This plate closes the lower end of a 180 mm camera housing at 0.5 MPa in sea water and carries a large dome; three are needed a year. From the tube's end upward, the mouth is 171.5 mm wide with a 3 mm locking cord at 6.6 mm and a key notch at 2 mm, straight behind the axis, then a 169 mm sealing seat runs from 13 to 29 mm; the 89 mm lens stands 14 mm forward and 8 mm to the left of the tube's axis, with its entrance pupil 13 mm above the tube's end and its bracket on two M4 screws, 61 mm behind the lens axis and 20 mm apart, on a floor at +10 mm. The dome's centre must meet the pupil and lies 38 mm above its 186 mm flange's seat, and a ring on twelve M4 screws, on a 212 mm circle about the lens, holds it. One more M4 screw on that circle, straight to the left of the lens, carries a zinc anode, and a leak-sensing tape, a ring from 142 to 150 mm, sticks to the seat inside the dome's O-ring.

Two axes decide the shape. I turn 6061-T6 bar about the tube's axis first, then about the lens's in jaws bored off centre.

The spigot carries two 3.5 mm O-rings in grooves 2.7 mm deep; with 0.1 mm of play to the seat they have 2.8 mm, and are squeezed 20%. Half the cord's groove lies in it, outside the rings, and a key pin lets it in one way only.

The dome's seat must lie 38 − 13 = 25 mm below the tube's end. A 176 mm neck reaches down to a flange 224 mm wide and 10 mm thick, centred on the lens, with a face O-ring groove.

The lens hole is 92 mm and flares to 141 mm, to stay out of the wide view. Round it, except at the 40 mm wide pad under the bracket, a gutter 7 mm deep, behind a 3 mm lip, catches water that runs down the wall.

Pressure pushes the plate up with 0.5 × π/4 × 169² = 11 kN. The shoulder bears on a ring about 1.45 mm wide, at 14 MPa.

The model, in build123d:

```python
"""Wide port plate. x forward, y left, z up along the tube's axis; the tube's lower end is at z = -192."""

from functools import cache
from math import cos, radians, sin, tan
from build123d import *

SPIGOT_L = 28
GROOVES_AT = (13, 20)
GROOVE_W = 4.8
GROOVE_DEEP = 2.8
MOUTH = 2.5  # the tube's mouth is so much wider, so that the rings pass the cord's groove
FACE_GROOVE_W = 3.4
FACE_GROOVE_DEEP = 1.95
POD_D = 180
POD_SEAT = 169
POD_H = 192
EDGE_BREAK = 0.4
CAP_FLANGE = 8
CAP_RECESS = 156
LOCK_CORD_AT = 6.6
LOCK_GROOVE = 3.2
KEY_D = 3
KEY_AT = 2
KEY_HOLE = 7
PORT_FACE = -198
PORT_FLOOR = -182
LENS_HOLE = 92
WIDE_D, WIDE_NECK_D, WIDE_FACE, WIDE_T, WIDE_PCD, WIDE_SCREWS = 224, 176, -217, 10, 212, 12
WIDE_OFFSET = (14, 8)  # the lens and dome lie forward and to the left of the tube's axis
WIDE_ANODE_ANGLE = 90
WIDE_DOME_RING = 165
TRACK_W = 36
TRACK_SCREWS = [(-61, -10), (-61, 10)]
GUTTER_D = 152
GUTTER_LIP = 3
WIDE_GUTTER_DEEP = 7
GUTTER_R = 4.5
WIDE_LEAK_RING = (142, 150)
PITCH = {3: 0.5, 4: 0.7, 5: 0.8, 6: 1, 8: 1.25, 10: 1.5}
UP, DOWN = (Align.CENTER, Align.CENTER, Align.MIN), (Align.CENTER, Align.CENTER, Align.MAX)


def turned(points, mode=Mode.ADD):
    """Revolves a half section (r, z) about z."""
    with BuildSketch(Plane.XZ) as half:
        Polygon(*points, align=None)
    revolve(half.sketch, Axis.Z, mode=mode)


def rod(d, z0, z1, mode=Mode.ADD):
    with Locations((0, 0, min(z0, z1))):
        Cylinder(d / 2, abs(z1 - z0), align=UP, mode=mode)


def bore(d, z0, z1):
    rod(d, z0, z1, Mode.SUBTRACT)


def drill_depth(m, depth):
    return depth + 2 * PITCH[m]


def drilled(d, depth):
    """A blind hole under each location, with the drill's point."""
    bore(d, 1, -depth)
    with Locations((0, 0, -depth)):
        Cone(0, d / 2, d / 2 / tan(radians(59)), align=DOWN, mode=Mode.SUBTRACT)


def tapped(m, depth):
    bore(m, 1, -depth)
    drilled(m - PITCH[m], drill_depth(m, depth))


def radial(r, z, angles):
    """Places on a cylinder, their z pointing outward."""
    return [Rot(0, 0, a) * Pos(r, 0, z) * Rot(0, 90, 0) for a in angles]


def circle_of(pcd, count, start=0):
    return [polar(pcd / 2, start + k * 360 / count) for k in range(count)]


def polar(r, angle):
    return r * cos(radians(angle)), r * sin(radians(angle))


def spigot_r(seat):
    return (seat + MOUTH) / 2 - 0.1


def spigot(seat, z, way):
    """The outline of a spigot from its shoulder at z; it has 0.2 of play in the seat."""
    land, root = seat / 2 - 0.1, seat / 2 - GROOVE_DEEP
    grooves = [p for g in GROOVES_AT for p in ((land, g), (root, g), (root, g + GROOVE_W), (land, g + GROOVE_W))]
    return [(r, z + way * h) for r, h in [(spigot_r(seat), 0), (spigot_r(seat), 9.5), (land, 10.75), *grooves, (land, SPIGOT_L - 1), (land - 1, SPIGOT_L)]]


def face_groove(ring, z):
    """The groove for a face O-ring of that bore, in a face that looks down."""
    inner = ring / 2 - 0.2
    with BuildSketch(Plane.XY.offset(z)) as groove:
        Circle(inner + FACE_GROOVE_W)
        Circle(inner, mode=Mode.SUBTRACT)
    extrude(groove.sketch, FACE_GROOVE_DEEP, mode=Mode.SUBTRACT)


POD_ENDS = {"cap": (-CAP_FLANGE, -1), "port": (-POD_H, 1)}  # each end of the tube, and the way into it
CORDS_Z = {end: z + way * LOCK_CORD_AT for end, (z, way) in POD_ENDS.items()}
KEYS = {end: radial(spigot_r(POD_SEAT), z + way * KEY_AT, [180])[0] for end, (z, way) in POD_ENDS.items()}
CORD_R = (POD_SEAT + MOUTH - 0.1) / 2


def cord_groove(end):
    """Half of it lies in the tube, half in the spigot."""
    half = LOCK_GROOVE / 2
    turned([(CORD_R + i * half, CORDS_Z[end] + j * half) for i, j in ((-1, -1), (1, -1), (1, 1), (-1, 1))], Mode.SUBTRACT)


def pod_lock(end):
    cord_groove(end)
    with Locations(KEYS[end]):
        drilled(KEY_D, KEY_HOLE)


PORT_INSIDE = [*spigot(POD_SEAT, -POD_H, 1), (CAP_RECESS / 2, SPIGOT_L - POD_H), (CAP_RECESS / 2, PORT_FLOOR)]
WIDE_NECK = [(WIDE_NECK_D / 2, -POD_H - EDGE_BREAK), (WIDE_NECK_D / 2 - EDGE_BREAK, -POD_H), *PORT_INSIDE, (0, PORT_FLOOR), (0, WIDE_FACE + WIDE_T), (WIDE_NECK_D / 2, WIDE_FACE + WIDE_T)]
WIDE_FLARE = [(LENS_HOLE / 2, PORT_FLOOR), (LENS_HOLE / 2, PORT_FACE + 6), (WIDE_LEAK_RING[0] / 2 - 0.5, WIDE_FACE)]
TRACK_THREAD = 9
WIDE_SPOTS = circle_of(WIDE_PCD, WIDE_SCREWS, 15)
WIDE_ANODE = polar(WIDE_PCD / 2, WIDE_ANODE_ANGLE)


def port_holes(lens, deep):
    pod_lock("port")
    with BuildSketch(Plane.XY.offset(PORT_FLOOR), mode=Mode.PRIVATE) as gutter:
        Circle(GUTTER_D / 2)
        with Locations(lens):
            Circle(LENS_HOLE / 2 + GUTTER_LIP, mode=Mode.SUBTRACT)
            Rectangle(POD_D, TRACK_W + 4, align=(Align.MAX, Align.CENTER), mode=Mode.SUBTRACT)  # the track's pad
        fillet([v for v in gutter.vertices() if v.X < 0], GUTTER_R)
    extrude(gutter.sketch, -deep, mode=Mode.SUBTRACT)
    with Locations(*[Pos(*lens) * Pos(x, y, PORT_FLOOR) for x, y in TRACK_SCREWS]):
        tapped(4, TRACK_THREAD)


@cache
def make_wide_port_plate():
    with BuildPart() as flare:
        turned([(0, PORT_FLOOR), *WIDE_FLARE, (0, WIDE_FACE)])
    with BuildPart() as flange:
        rod(WIDE_D, WIDE_FACE, WIDE_FACE + WIDE_T)
        chamfer(flange.edges().filter_by(GeomType.CIRCLE), EDGE_BREAK)
        face_groove(WIDE_DOME_RING, WIDE_FACE)
        with Locations(*WIDE_SPOTS, WIDE_ANODE):
            bore(4, WIDE_FACE, WIDE_FACE + WIDE_T)
    with BuildPart() as plate:
        turned(WIDE_NECK)
        with Locations(WIDE_OFFSET):
            add(flange.part)
            add(flare.part, mode=Mode.SUBTRACT)
        port_holes(WIDE_OFFSET, WIDE_GUTTER_DEEP)
    return plate.part


result = make_wide_port_plate()
```
